Please design the piece that carries the base-swing motor of a robot arm above its turret. Datum is the motor's axis and its mounting face, which looks down.

Motor: 176 mm square, 23.5 kg, up to 70 N m; pilot 114.3 mm, 3.5 high; four M12 screws on a 200 mm circle, on the diagonals; an O-ring of 118 mm inside diameter and 2 mm cord in its face.

Turret: a flat face 77 mm below the datum, with a bore of 84 mm, 7 deep, an O-ring of 90 mm inside diameter in the face, and four M12 threads in line with the motor's holes.

The motor is lowered in with its pinion fitted, and the largest thing on that pinion is a bearing of 72 mm. There is grease inside and dust outside. Stay under the motor's outline. We build 300 robots a year.

The stand is a hollow column with four fins, sand cast in A356. Milling this shape from solid would turn most of the block into chips, and 300 a year carries a pattern.

The long M12 screws run from the motor through the fins into the turret, so the casting is only squeezed and needs no threads. The fins are 30 wide and taper with 1.5 degrees of draft; about 6 of metal is left round the 13.5 holes at the narrow end.

The column is 140 across at the top, to cover the motor's O-ring, and 106 at the foot, to cover the turret's. Its bore of 76 lets the 72 bearing pass.

Both end faces, the 114.3 seat and the 84 spigot are turned, which keeps the motor in line with the turret's bore.

The part in build123d (millimetres):

```python
"""Motor stand, drawn upside down: z = 0 is the motor's face, and z runs down to the turret."""

import math
from typing import NamedTuple
from build123d import *

STOCK = 4  # machining stock on castings
DRAFT = 1.5
LEAD_IN = 0.8  # chamfer at the mouth of a seat
EDGE = 0.5  # chamfer on turned ends and shoulders
SLIP = 0.04  # off the diameter of a pilot or a shaft in its hub
CAST_FILLET = 3
REAMED = 0.25  # what the reamer takes off a dowel hole's diameter
PITCH = {3: 0.5, 4: 0.7, 5: 0.8, 6: 1, 8: 1.25, 10: 1.5, 12: 1.75, 16: 2}
CLEARANCE = {3: 3.4, 4: 4.5, 5: 5.5, 6: 6.6, 8: 9, 10: 11, 12: 13.5, 16: 17.5}
COUNTERBORE = {4: 8, 5: 9.5, 6: 11, 8: 14.5, 10: 17.5, 12: 20, 16: 26}
CLINCH = {4: (5.4, 7.9), 5: (6.4, 8.7)}
CORD = 2
CORD_GROOVE = 2.8
CENTRE = ((0, 0),)
ON, UNDER = (Align.CENTER, Align.CENTER, Align.MIN), (Align.CENTER, Align.CENTER, Align.MAX)


def tap_drill(d):
    return round(d - PITCH[d] + 0.01, 1)


def polar(r, angle, x=0, y=0):
    return x + r * math.cos(math.radians(angle)), y + r * math.sin(math.radians(angle))


def circle(d, count, first=0, x=0, y=0):
    """Evenly spaced places on a pitch circle."""
    return tuple(polar(d / 2, first + k * 360 / count, x, y) for k in range(count))


def rectangle(x0, x1, y0, y1):
    return (x0, y0), (x1, y0), (x1, y1), (x0, y1)


def flipped(plane):
    return Plane(plane.origin, plane.x_dir, -plane.z_dir)


def steps(z, *lands, edge=EDGE, inside=False):
    """The profile of a shaft or bore from z upward, one (diameter, z at its end) a land, with its outer corners chamfered."""
    way, points = -1 if inside else 1, []
    for k, (d, end) in enumerate(lands):
        for at, other, inward in ((z, k - 1, 1), (end, k + 1, -1)):
            rise = (d - lands[other][0]) * way / 2 if 0 <= other < len(lands) else math.inf
            c = 0 if rise <= 0.2 else rise if rise < edge + 0.1 else edge
            points += [(d - 2 * c * way, at), (d, at + c * inward)][::inward] if c else [(d, at)]
        z = end
    return [p for p, q in zip(points, [None, *points]) if p != q]


def bore(z, *lands, edge=EDGE):
    return steps(z, *lands, edge=edge, inside=True)


class Cut(NamedTuple):
    """Machined features on a plane whose normal points out of the metal.
    face: a disc d across, flat: the outline at with corner radius d, both depth above the plane.
    seat, sink, hole, tap, dowel, ring, and blind and reamed, which end in the drill's point: depth below it. inner: what is open before."""
    kind: str
    plane: Plane
    d: float
    depth: float
    at: tuple = CENTRE
    inner: float = 0
    through: bool = False

    @property
    def drilled(self):
        return self.depth + (0 if self.through else 3 * PITCH[self.d] if self.kind == "tap" else self.kind == "dowel")

    def places(self, rise=0):
        return [self.plane.location * Pos(x, y, rise) for x, y in self.at]


class Bolts(NamedTuple):
    """Screws in the product's frame: their tapped holes open on the plane, and their heads bear grip above it."""
    plane: Plane
    at: tuple
    d: int
    length: int
    grip: float
    sunk: float = 0
    head: str = "ISO4762"

    def seen_from(self, place, rise=0):
        return Plane(place.inverse() * self.plane.location).offset(rise)

    def tapped(self, place=Location(), through=0):
        depth = through or math.ceil(self.length - self.grip + 1.5 * PITCH[self.d] + 0.5)
        return Cut("tap", self.seen_from(place), self.d, depth, self.at, through=bool(through))

    def clear(self, place=Location()):
        return Cut("hole", self.seen_from(place, self.grip + self.sunk), CLEARANCE[self.d], self.grip + self.sunk, self.at, through=True)

    def sink(self, place=Location()):
        return Cut("sink", self.seen_from(place, self.grip + self.sunk), COUNTERBORE[self.d], self.sunk, self.at)

    def holes(self, place=Location()):
        return (self.clear(place), self.sink(place)) if self.sunk else (self.clear(place),)

    def clinched(self, sheet, place=Location()):
        """The holes for the clinch nuts in a sheet of that thickness."""
        return Cut("hole", self.seen_from(place), CLINCH[self.d][0], sheet, self.at, through=True)

    def nuts(self, sheet):
        return [self.plane.location * Pos(x, y, -sheet) * DOWN.location for x, y in self.at]

    def places(self):
        return [self.plane.location * Pos(x, y, self.grip) for x, y in self.at]


def on(place, z=0, down=False):
    """The plane across a frame's axis at z."""
    plane = Plane(place * Pos(0, 0, z))
    return flipped(plane) if down else plane


class Plug(NamedTuple):
    """A round plug with an angled outlet."""
    thread: int
    pitch: float
    body: int
    reach: int

    @property
    def rise(self):
        return self.body / 2 + 8


class Motor(NamedTuple):
    name: str
    grams: int
    size: int
    body: int
    length: int
    cap: int
    flange: int
    pilot: float
    bolt_circle: int
    bolt: int
    shaft: int
    shaft_length: int
    key_length: int
    end_screw: int
    pad: int
    o_ring: int
    plug: Plug

    @property
    def sockets(self):
        return (1, self.plug), (-1, ENCODER_PLUG)

    @property
    def socket_spacing(self):
        return (self.plug.body + ENCODER_PLUG.body) / 2 + 7

    @property
    def socket_z(self):
        return -(self.body + self.length) / 2

    @property
    def drum(self):
        """Of the rotor: diameter, from, to."""
        return self.size // 2, -0.6 * self.body, -self.flange - 8

    @property
    def brake(self):
        return 0.62 * self.size, 10 - self.body, -0.6 * self.body - 6

    @property
    def encoder(self):
        return self.cap - 24, 4 - self.length, self.socket_z + 8

    @property
    def key(self):
        return self.shaft, KEY_START, KEY_START + self.key_length

    @property
    def end_tap(self):
        return Cut("tap", Plane.XY.offset(self.shaft_length), self.end_screw, 3 * self.end_screw + 4)

    def socket(self, side):
        """The frame of the power (1) or encoder (-1) socket; its y points away from the shaft's end."""
        return Pos(side * self.socket_spacing / 2, self.pad, self.socket_z) * FAR.location

    def bolts(self, place, length, spacer=0):
        return Bolts(on(place, spacer, down=True), circle(self.bolt_circle, 4, 45), self.bolt, length, self.flange + spacer)


class Gear(NamedTuple):
    module: float
    teeth: int
    face: float

    @property
    def radius(self):
        return self.module * self.teeth / 2

    @property
    def tip(self):
        return self.module * (self.teeth + 2)

    @property
    def cone(self):
        """Of a mitre gear: from the apex to the large end."""
        return self.radius * math.sqrt(2)

    def corner(self, rise, small=False):
        """Of a mitre gear with its apex at the origin: (diameter, z) at rise modules above the pitch cone."""
        share, h = 1 - small * self.face / self.cone, rise * self.module / math.sqrt(2)
        return round(2 * share * (self.radius + h), 2), round(share * (h - self.radius), 2)


NEAR = Plane.XZ  # looks to -y, the lower arm's side
FAR = flipped(NEAR)
DOWN = flipped(Plane.XY)
MAIN_PLUG = Plug(40, 1.5, 46, 60)
ENCODER_PLUG = Plug(17, 1, 22, 38)
BIG_MOTOR = Motor("AC servo motor 4.4 kW 400 V 28.4 N m, 4000 rpm at most, shaft oil seal, 24 V brake 43 N m, absolute encoder", 23500, 176, 178, 232, 116, 18, 114.3, 200, 12, 35, 79, 50, 8, 80, 118, MAIN_PLUG)
MOTOR_PILOT = 3.5
KEY_START = 12
CENTRE_LARGE = Gear(2.5, 79, 20)
J1_PINION = Gear(2.5, 21, 22)
J1_MOTOR_ANGLE, J1_MOTOR_TURN, J1_MOTOR_Z = 122, 107, 465
J1_MOTOR_AT = polar(CENTRE_LARGE.radius + J1_PINION.radius, J1_MOTOR_ANGLE)
J1_MOTOR = Pos(*J1_MOTOR_AT, J1_MOTOR_Z) * Rot(0, 0, J1_MOTOR_TURN + 180) * Rot(180, 0, 0)
STAND_Z, STAND_BOSS_D, STAND_FIN, STAND_FIN_REACH, STAND_SPIGOT_D, STAND_BORE, STAND_TOP_D = 388, 106, 30, 115, 84, 76, 140
J1_MOTOR_BOLTS = BIG_MOTOR.bolts(J1_MOTOR, 120, J1_MOTOR_Z - STAND_Z)
STAND_HEIGHT = J1_MOTOR_Z - STAND_Z
STAND_TURNED = (steps(0, (2 * STAND_FIN_REACH + 10, STAND_HEIGHT), (STAND_SPIGOT_D - SLIP, STAND_HEIGHT + 6)), bore(0, (BIG_MOTOR.pilot, MOTOR_PILOT + 1.5), (STAND_BORE, STAND_HEIGHT + 6)))


def outline(points, plane=Plane.XY, r=0):
    """A closed sketch through the points, its corners rounded by r."""
    with BuildSketch(plane) as sketch:
        Polygon(*points, align=None)
        if r:
            fillet(sketch.vertices(), r)
    return sketch.sketch


def prism(sketch, plane, height, taper=0, mode=Mode.ADD):
    """Extrudes a sketch that lies on the plane."""
    return extrude(sketch, abs(height), dir=plane.z_dir * math.copysign(1, height), taper=taper, mode=mode)


def block(x0, x1, y0, y1, z0, z1, r=0, taper=0, plane=Plane.XY, mode=Mode.ADD):
    """A rectangle at z0, extruded to z1."""
    return prism(outline(rectangle(x0, x1, y0, y1), plane.offset(z0), r), plane, z1 - z0, taper, mode)


def turn(profile, plane=Plane.XY, r=0, mode=Mode.ADD):
    """Revolves (diameter, z) points about the plane's normal; r rounds the corners that lie off the axis."""
    with BuildSketch(Plane(plane.origin, plane.x_dir, -plane.y_dir)) as sketch:
        Polygon(*[(d / 2, z) for d, z in profile], align=None)
        if r:
            fillet([v for v in sketch.vertices() if v.X > 0.01], r)
    return revolve(sketch.sketch, Axis(plane.origin, plane.z_dir), mode=mode)


def sleeve(outside, inside=None, plane=Plane.XY, mode=Mode.ADD):
    """A turned body between two profiles, both listed with rising z."""
    return turn(outside + (inside or [(0, outside[0][1]), (0, outside[-1][1])])[::-1], plane, mode=mode)


def cutter(cut):
    """The room that one feature of a cut leaves, about the origin."""
    r = cut.d
    with BuildPart() as room:
        if cut.kind == "face":
            Cylinder(r / 2, cut.depth + 1, align=ON)
        elif cut.kind == "ring":
            turn(rectangle(r + CORD - CORD_GROOVE, r + CORD + CORD_GROOVE, -cut.depth, 0))
        elif cut.kind == "seat":
            sleeve([(r, -cut.depth), (r, -LEAD_IN), (r + 2 * LEAD_IN, 0)])
        elif cut.kind in ("blind", "reamed"):
            turn([(0, -cut.depth - 0.3 * r), (r, -cut.depth), (r, 0), (0, 0)])
        elif cut.kind == "dowel" and not cut.through:
            drill = r - REAMED
            turn([(0, -cut.drilled - 0.3 * drill), *steps(-cut.drilled, (drill, -cut.depth), (r, 0), edge=0), (0, 0)])
        elif cut.kind == "tap" and not cut.through:
            sleeve(steps(-cut.drilled, (tap_drill(r), -cut.depth), (r, 0), edge=0))
        else:
            Cylinder(r / 2, cut.depth, align=UNDER)
    return room.part


def machine(*cuts):
    """Takes faces, seats and holes off the piece that is being built."""
    rooms = []
    for cut in cuts:
        if cut.kind == "flat":
            rooms.append(prism(outline(cut.at, cut.plane, cut.d), cut.plane, cut.depth + 1, mode=Mode.PRIVATE))
        else:
            room = cutter(cut)
            rooms += [place * room for place in cut.places()]
    if rooms:
        add(rooms, mode=Mode.SUBTRACT)


def blend_inside(part, picks=lambda edge: True):
    """Fillets those inside corners of a casting that picks(edge) chooses."""
    solid, sides, hollow = part.solids()[0], {}, []
    for face in solid.faces():
        for edge in face.edges():
            sides.setdefault(edge, []).append(face)
    for edge, faces in sides.items():
        if len(faces) == 2 and picks(edge):
            a, b = (face.normal_at(edge @ 0.5) for face in faces)
            if a.dot(b) < 0.95 and solid.is_inside(edge @ 0.5 + (a - b).normalized() * 0.2):
                hollow.append(edge)
    fillet(hollow, CAST_FILLET)


def level(edge, z):
    box = edge.bounding_box()
    return abs(box.min.Z - z) < 0.01 and abs(box.max.Z - z) < 0.01


def fins(plane, height, grow=0):
    """Two crossed bars that carry the four screws of the axis 1 motor."""
    for angle in (45, 135):
        half, turned = STAND_FIN / 2 + grow, Plane(plane.location * Rot(0, 0, angle))
        block(-STAND_FIN_REACH - grow, STAND_FIN_REACH + grow, -half, half, 0, height, half - 2, DRAFT, turned)


def stand_skin():
    with BuildPart() as skin:
        sleeve([(STAND_TOP_D + 1, -STOCK), (STAND_TOP_D, 14), (STAND_BOSS_D + 2, 32), (STAND_BOSS_D, STAND_HEIGHT + STOCK), (STAND_SPIGOT_D + 8, STAND_HEIGHT + STOCK), (STAND_SPIGOT_D + 7, STAND_HEIGHT + 6 + STOCK)],
               [(STAND_BORE - 4, -STOCK), (STAND_BORE - 10, STAND_HEIGHT + 6 + STOCK)])
        fins(Plane.XY.offset(-STOCK), STAND_HEIGHT + 2 * STOCK)
        sleeve([(STAND_BORE - 4, -STOCK), (STAND_BORE - 10, STAND_HEIGHT + 6 + STOCK)], mode=Mode.SUBTRACT)
        blend_inside(skin, lambda e: not level(e, STAND_HEIGHT + STOCK))
    return skin.part


skin = stand_skin()
with BuildPart() as part:
    add(skin)
    sleeve(*STAND_TURNED, mode=Mode.INTERSECT)
    machine(J1_MOTOR_BOLTS.clear(J1_MOTOR))

result = part.part
```
